- Carries two idler wheels that a spring presses on the roof of a clear ball, and spreads the light of two LEDs.
- Datum: ball centre, x along the idlers' axis, z up.
- Spring: 9 mm outside, from z 3.2 to 12.5; 4 N.
- Fixed guide pin: 3 mm, on the axis; head's underside at z 17.6. The bridge must be free to rise 1.3 and sink 0.8, where it lands on a fixed 5.6 mm post round the pin, top at z 11.7.
- Pegs against turning: 2.5 mm, x ±29.9, tops at z 8.4.
- Idlers: 18 mm across, x 19.7 to 27.1, on 2 mm pins at z 14.2 from x 13.8 to 28.8. A 4 mm collar fills x 19.1 to 19.7. Pins go in from above, without tools.
- Each idler brings 2 N down and 2.3 N inward.
- LEDs: y ±9.4, on a board with its top at z 4.2.
- Shell: radius 33.5; the cart shifts 1.5 in y.
- 200,000 a year.

Light and snap seats both point to clear polycarbonate, moulded in one piece. A 1.5 mm plate, about 62 mm long, lies at z 7.2. The idlers reach below it, so each has a window.

In the middle a cup takes the spring, and a neck above it slides on the pin with a 3.2 mm bore. The neck ends at z 16.3, which leaves the 1.3 mm of rise. Thin spines tie the cup to the pedestals that carry the pins' inner ends.

The outer ends snap into upturned forks. The mouth is 1.4 mm for a 2 mm pin, and a slit from there right down through the plate lets the fork's halves spring apart.

Slots of 2.85 mm run on the pegs. Fully raised, the plate's underside is at z 8.5, just above the peg tops, so lugs reach 1.7 mm further down and keep hold. Two shallow domes cover the LEDs.

CAD program (CadQuery, mm):

```python
"""Bridge."""

import math
import cadquery as cq

BALL_R = 73 / 2
SHELL_WALL = 3
TRACK_R = BALL_R - SHELL_WALL  # the inner face, on which wheels and idlers run
CART_R = TRACK_R - 1  # all that doesn't roll on the shell stays inside this sphere
WALL = 1.3
DRAFT = 1
LEAD_IN = 0.3
FUNNEL = 0.4  # lead-in at the mouths of the idler pins' seats
RUN_PLAY = 0.2
SLIT_W = 1  # under a seat that a pin snaps into
GUIDE_X = 29.9
GUIDE_D = 2.5
GUIDE_TOP = 8.4
PIN_D = 3
PIN_HEAD_Z = 17.6
TRAVEL, LIFT = 0.8, 1.3  # down to the post; up to the pin's head, which holds it until the ball is closed
PLATE_Z, PLATE_T, PLATE_R, PLATE_WAIST, PLATE_FLARE, PLATE_CORNER = 7.2, 1.5, 31.2, 6.2, 11, 5
PLATE_TOP, PLATE_ROUND = PLATE_Z + PLATE_T, 0.5
CUP_R, CUP_BORE_R, CUP_CEILING, NECK_R, NECK_TOP = 5.9, 4.8, 12.5, 3, PIN_HEAD_Z - LIFT
DOME_Y, DOME_R, DOME_H = 9.4, 4.7, 2.2
SPINE_T, SPINE_TOP = 1.2, 12.4
PEDESTAL_X, PEDESTAL_W, PEDESTAL_TOP, PEDESTAL_R = (13.8, 19.1), 8.6, 16.6, 3.2
FORK_X, FORK_T, FORK_W, FORK_FOOT_W, FORK_TOP = 27.4, 3, 7, 13, 15.6
FORK_MOUTH, FORK_SLIT = 1.4, 5  # the pin snaps in from above; the fork is slit right through, and its halves spring on the plate's rails
SLOT_W, LUG_X, LUG_T, LUG_H = GUIDE_D + 0.35, (28.8, 30.8), 1.2, 1.7  # lugs keep the slot on its peg when the bridge rises
IDLER_WINDOW = [(21.2, 7.7), (24.8, 7.7), (27.2, 3.6)]
IDLER_Z = 14.2
IDLER_PIN_D = 2


def level(z):
    return cq.Workplane("XY", origin=(0, 0, z))


def both(*points):
    """The points, and the same turned half round."""
    return [*points, *((-x, -y) for x, y in points)]


def patches(z, *spans):
    """Rectangles (x0, x1, y0, y1) at height z, and the same turned half round."""
    sketch = level(z)
    for x0, x1, y0, y1 in spans:
        sketch = sketch.pushPoints(both(((x0 + x1) / 2, (y0 + y1) / 2))).rect(x1 - x0, y1 - y0)
    return sketch


def about(middle, size):
    return middle - size / 2, middle + size / 2


def pin_seats(x_span, z, d, mouth, top, slit=0.0):
    """Seats along x for a pin that comes from above through a funnel; a mouth under d snaps, by a slit below."""
    plane = cq.Workplane("YZ", origin=(x_span[0], 0, 0))
    length = x_span[1] - x_span[0]
    side = [(mouth / 2, z), (mouth / 2 + 0.02, top - FUNNEL - 0.1), (max(mouth, d - FUNNEL) / 2 + FUNNEL, top)]
    seat = (
        plane.center(0, z).circle(d / 2).extrude(length)
        .union(plane.polyline([*side, *((-y, h) for y, h in side[::-1])]).close().extrude(length))
    )
    if slit:
        gap = [(-SLIT_W / 2, z - slit), (SLIT_W / 2, z - slit), (SLIT_W / 2 + 0.05, z), (-SLIT_W / 2 - 0.05, z)]
        seat = seat.union(plane.polyline(gap).close().extrude(length))
    return seat.union(seat.rotate((0, 0, 0), (0, 0, 1), 180))


def domes(radius, base, height):
    ball_r = (radius**2 + height**2) / (2 * height)
    half = math.asin(radius / ball_r) / 2
    dome = (
        cq.Workplane("XZ")
        .moveTo(0, base + height)
        .threePointArc((ball_r * math.sin(half), base + height - ball_r + ball_r * math.cos(half)), (radius, base))
        .lineTo(0, base)
        .close()
        .revolve(360, (0, 0), (0, 1))
    )
    return dome.translate((0, DOME_Y, 0)).union(dome.translate((0, -DOME_Y, 0)))


def pedestals(inset):
    """The round-topped seats of the idler pins; with an inset, the room inside them."""
    base, top, width = PLATE_Z, PEDESTAL_TOP - inset, PEDESTAL_W - 2 * inset
    top_y = width / 2 - (top - base) / math.tan(math.radians(85))
    return (
        cq.Workplane("YZ")
        .polyline([(-width / 2, base), (width / 2, base), (top_y, top), (-top_y, top)])
        .close()
        .extrude(BALL_R, both=True)
        .edges("|X and >Z")
        .fillet(PEDESTAL_R - inset)
        .intersect(
            patches(base, (PEDESTAL_X[0] + inset, PEDESTAL_X[1] - inset, *about(0, 2 * PEDESTAL_W)))
            .extrude(top - base + 1, taper=DRAFT / 2)
        )
    )


def fork_seats(reach):
    return pin_seats((FORK_X, reach), IDLER_Z, IDLER_PIN_D, FORK_MOUTH, FORK_TOP, FORK_SLIT)


def bridge_hollows():
    """What the core leaves free under the cup, the domes and the pedestals, and round the guide pegs up to the forks' slits."""
    peg_room = GUIDE_TOP + TRAVEL + 0.1 - PLATE_Z  # in a knock the bridge's ends land on the pegs
    return (
        level(PLATE_Z).circle(CUP_BORE_R).extrude(CUP_CEILING - PLATE_Z, taper=DRAFT)
        .union(domes(DOME_R - WALL - 0.1, PLATE_Z, DOME_H))
        .union(pedestals(WALL))
        .union(level(PLATE_Z).pushPoints(both((GUIDE_X + 2, 0))).slot2D(4 + SLOT_W, SLOT_W).extrude(peg_room))
        .union(level(PLATE_Z).pushPoints(both((FORK_X + 0.5, 0))).rect(2, SLIT_W + 0.1).extrude(peg_room))
    )


def make_bridge():
    """One clear moulding that carries both idlers and spreads the light of the LEDs."""
    end_y, foot = PLATE_WAIST + BALL_R * math.tan(math.radians(PLATE_FLARE)), PLATE_TOP - PLATE_ROUND

    side = [(FORK_FOOT_W / 2, foot), (FORK_FOOT_W / 2, PLATE_TOP), (FORK_W / 2 + 0.3, PLATE_TOP + 2), (FORK_W / 2, FORK_TOP)]
    forks = (
        cq.Workplane("YZ")
        .polyline([*side, *((-y, z) for y, z in side[::-1])])
        .close()
        .extrude(BALL_R, both=True)
        .edges("|X")
        .filter(lambda e: e.Center().z > PLATE_TOP + 1)
        .fillet(1.5)
        .intersect(patches(foot, (FORK_X, FORK_X + FORK_T, *about(0, 2 * FORK_FOOT_W))).extrude(FORK_TOP, taper=DRAFT / 2))
        .intersect(cq.Workplane("XY").sphere(CART_R).rotate((0, 0, 0), (0, 0, 1), 90))
    )

    bridge = (
        level(PLATE_Z)
        .polyline(both((0, PLATE_WAIST), (-BALL_R, end_y), (-BALL_R, -end_y)))
        .close()
        .extrude(PLATE_T)
        .intersect(level(PLATE_Z).circle(PLATE_R).extrude(PLATE_T))
        .edges("|Z")
        .filter(lambda e: abs(e.Center().x) > PEDESTAL_X[1] and abs(e.Center().y) > 1)
        .fillet(PLATE_CORNER)
        .union(level(PLATE_Z).pushPoints(both((0, DOME_Y))).circle(DOME_R).extrude(PLATE_T))
        .edges("|Z")
        .filter(lambda e: 1 < abs(e.Center().x) < DOME_R - 0.1)
        .fillet(1.5)
        .faces(">Z")
        .edges()
        .fillet(PLATE_ROUND)
    )
    window = [(x, -y) for x, y in IDLER_WINDOW] + IDLER_WINDOW[::-1]
    for side in (1, -1):
        bridge = bridge.cut(level(PLATE_Z).polyline([(side * x, side * y) for x, y in window]).close().extrude(PLATE_T))

    # spring cup and its neck
    cup = (
        cq.Workplane("XZ")
        .polyline([(0, foot), (CUP_R + 0.1, foot), (CUP_R, CUP_CEILING + WALL), (NECK_R + 0.06, CUP_CEILING + WALL), (NECK_R, NECK_TOP), (0, NECK_TOP)])
        .close()
        .revolve(360, (0, 0), (0, 1))
        .edges("%CIRCLE")
        .filter(lambda e: e.radius() > CUP_R - 0.1 and e.Center().z > CUP_CEILING)
        .fillet(1)
        .edges("%CIRCLE")
        .filter(lambda e: e.radius() < NECK_R + 0.1 and e.Center().z > CUP_CEILING + WALL - 0.01)
        .fillet(0.4)
    )
    spine = patches(PLATE_TOP, (CUP_BORE_R + 0.3, PEDESTAL_X[0] + 0.5, *about(0, SPINE_T + 0.1))).extrude(SPINE_TOP - PLATE_TOP, taper=DRAFT)
    lugs = patches(PLATE_Z, (*LUG_X, SLOT_W / 2, SLOT_W / 2 + LUG_T), (*LUG_X, -SLOT_W / 2 - LUG_T, -SLOT_W / 2)).extrude(-LUG_H)
    bridge = (
        bridge.union(cup)
        .union(domes(DOME_R - PLATE_ROUND - 0.05, PLATE_TOP, DOME_H))
        .union(pedestals(0))
        .union(spine)
        .union(forks)
        .union(lugs)
        .cut(bridge_hollows())
    )

    # bore for the centre pin; open seats for the idler pins, which the shell presses into them
    return (
        bridge.cut(level(CUP_CEILING).circle((PIN_D + RUN_PLAY) / 2).extrude(NECK_TOP - CUP_CEILING))
        .edges("%CIRCLE")
        .filter(lambda e: abs(e.Center().z - NECK_TOP) < 0.01 and e.radius() < PIN_D / 2 + RUN_PLAY)
        .chamfer(LEAD_IN)
        .cut(pin_seats(PEDESTAL_X, IDLER_Z, IDLER_PIN_D, IDLER_PIN_D, PEDESTAL_TOP))
        .cut(fork_seats(BALL_R))
    )


result = make_bridge()
```
